A round robot floor cleaner needs a hinged cover over its dust bin, 100,000 a year, for indoor use. From the robot's centre on the floor (y rearward, z up), it rests at z = 70.5 on a ring of radius 132 to 135.8, inside a rim that ends at z = 72.8 and behind a fixed panel ending at y = -59; it turns 100° about a line along x at y = -71, z = 67.6, in open-topped saddles 3.25 wide from x = 76 to 104 on each side, with openings below, 20.5 wide at x = ±90, from y = -75 to -53 and free down to z = 49, or to z = 52 behind y = -61. The fixed panel, 2.5 thick with its top at z = 73, keeps the pins in the saddles, and sloped seats in its underside stop the cover's arms at 100°. A 6 x 2 magnet at x = 0, y = 113, with its top at z = 68, holds a like one in the cover, and a user may pull the open cover's far edge with 10 N.

The hinge line lies under the fixed panel, so the cover needs arms that pass beneath the panel's edge. Two goosenecks, 20 wide and 4 thick, curve about the hinge line at radii of 13.6 and 17.6 and end in 3 mm pins. They reach down to z = 50, and pass the openings' rear ends by 0.4.

A 10 N pull acts 206 mm from the hinge, so the arms share 2,060 N mm. At their narrow end, 17.7 x 4, that is about 22 MPa. The panel's edge stops the arms 12 mm from the hinge, so the four pin ends take about 172 N; 43 N at a lever of 2.1 mm puts about 34 MPa in each 3 mm pin. Polycarbonate yields near 60 MPa and is tough, so it is injection moulded in one piece with the 2.5 mm plate. The arms taper by 3° because the mould's steel shuts along their sides.

The front edge is at y = -57.4, which leaves a 1.6 mm seam. The panel's top edge lies 13.16 from the hinge line, so the turning arms pass it by 0.44. A 1.3 mm seam would leave only 0.14, and the pins' play of 0.125 to each side would nearly use that up. A notch 44 wide and 7 deep at the rear lets a fingernail under the edge; the ring leaves 4.2 of its depth open below. A small boss holds the magnet 0.3 above its partner.

The part in FreeCAD (millimetres):

```python
"""Lid."""

import FreeCAD as App
import Part
from FreeCAD import Vector
from math import radians, sqrt, tan

WALL = 2.5  # shells
SHUT_OFF = 3  # draft where steel shuts on steel
HEIGHT = 73
TOP_R = 134.8  # lid and front panel
TOP_Z = HEIGHT - WALL
SEAM_Y, SEAM_GAP = -59, 1.6  # between lid and front panel; lets the turning arms pass the panel's top edge
HINGE_X, HINGE_Y, HINGE_Z = 90, -71, 67.6
HINGE_PIN = 3
HINGE_W = 20
HINGE_REACH = 13.5
NECK_T = 4
MAGNET_Y, MAGNET_D, MAGNET_T = 113, 6, 2


def slope(angle):
    return tan(radians(angle))


def oval(x, y, length, width, z):
    """A slot face along x, at height z."""
    r = width / 2
    a = length / 2 - r
    p1, p2 = Vector(x - a, y - r, z), Vector(x + a, y - r, z)
    p3, p4 = Vector(x + a, y + r, z), Vector(x - a, y + r, z)
    return Part.Face(Part.Wire([
        Part.LineSegment(p1, p2).toShape(),
        Part.Arc(p2, Vector(x + a + r, y, z), p3).toShape(),
        Part.LineSegment(p3, p4).toShape(),
        Part.Arc(p4, Vector(x - a - r, y, z), p1).toShape(),
    ]))


def both(*solids):
    """Features of the left side, with those of the right."""
    return [*solids, *(s.mirror(Vector(0, 0, 0), Vector(1, 0, 0)) for s in solids)]


def neck_taper(x):
    top, bottom = TOP_Z + 1, HINGE_Z - 20
    y0, y1 = HINGE_Y - 10, SEAM_Y + 12
    w0 = HINGE_W / 2
    w1 = w0 - (top - bottom) * slope(SHUT_OFF)
    profile = Part.makePolygon([
        Vector(x - w0, y0, top),
        Vector(x + w0, y0, top),
        Vector(x + w1, y0, bottom),
        Vector(x - w1, y0, bottom),
        Vector(x - w0, y0, top),
    ])
    return Part.Face(profile).extrude(Vector(0, y1 - y0, 0))


def neck_point(y, z):
    """A point of the neck's profile, as (y, z) from the hinge."""
    return Vector(HINGE_X - HINGE_W, HINGE_Y + y, HINGE_Z + z)


def line(a, b):
    return Part.LineSegment(neck_point(*a), neck_point(*b)).toShape()


def arc(a, middle, b):
    return Part.Arc(neck_point(*a), neck_point(*middle), neck_point(*b)).toShape()


edge = SEAM_Y + SEAM_GAP
inner, top = edge - HINGE_Y, TOP_Z + 1 - HINGE_Z
outer = inner + NECK_T

# The rear face of the gooseneck's straight arm, from the pin to the knee
root = (HINGE_PIN / 2 + 0.05, 0)
knee = (root[0] + 0.2, -sqrt(inner**2 - (root[0] + 0.2) ** 2))
back = root[0] - NECK_T - 0.2
heel = (back + 0.2, -sqrt(outer**2 - (back + 0.2) ** 2))

profile = Part.Wire([
    line((inner, 0), (inner, top)),
    line((inner, top), (outer, top)),
    line((outer, top), (outer, 0)),
    arc((outer, 0), (outer * sqrt(0.5), -outer * sqrt(0.5)), heel),
    line(heel, (back, 0)),
    arc((back, 0), ((back + root[0]) / 2, (root[0] - back) / 2), root),
    line(root, knee),
    arc(knee, (inner * sqrt(0.5), -inner * sqrt(0.5)), (inner, 0)),
])
neck = Part.Face(profile).extrude(Vector(2 * HINGE_W, 0, 0))
knee_middle = Vector(HINGE_X, HINGE_Y + knee[0], HINGE_Z + knee[1])
neck = neck.makeFillet(0.7, [e for e in neck.Edges if e.CenterOfMass.distanceToPoint(knee_middle) < 0.01])
neck = neck.common(neck_taper(HINGE_X))

# The cylinder's seam is turned to the rear, where the lid is cut off
lid = Part.makeCylinder(TOP_R, WALL, Vector(0, 0, TOP_Z)).rotated(Vector(0, 0, 0), Vector(0, 0, 1), -90)
lid = lid.cut(Part.makeBox(400, 200 + edge, WALL + 2, Vector(-200, -200, TOP_Z - 1)))
notch = oval(0, TOP_R - 0.5, 44, 13, TOP_Z - 1).extrude(Vector(0, 0, WALL + 2))  # finger notch
lid = lid.cut(notch).removeSplitter()
lid = lid.makeChamfer(0.4, [e for e in lid.Edges if e.BoundBox.ZMin > HEIGHT - 0.01])

pin = Part.makeCylinder(
    HINGE_PIN / 2, 2 * HINGE_REACH, Vector(HINGE_X - HINGE_REACH, HINGE_Y, HINGE_Z), Vector(1, 0, 0)
)
boss_h = MAGNET_T + 0.2
boss = Part.makeCylinder((MAGNET_D + 2.6) / 2, boss_h, Vector(0, MAGNET_Y, TOP_Z - boss_h))
lid = lid.multiFuse([*both(neck, pin), boss]).removeSplitter()
lid = lid.cut(Part.makeCylinder((MAGNET_D + 0.1) / 2, 2.8, Vector(0, MAGNET_Y, TOP_Z - 3)))

result = lid
Part.show(result)
```
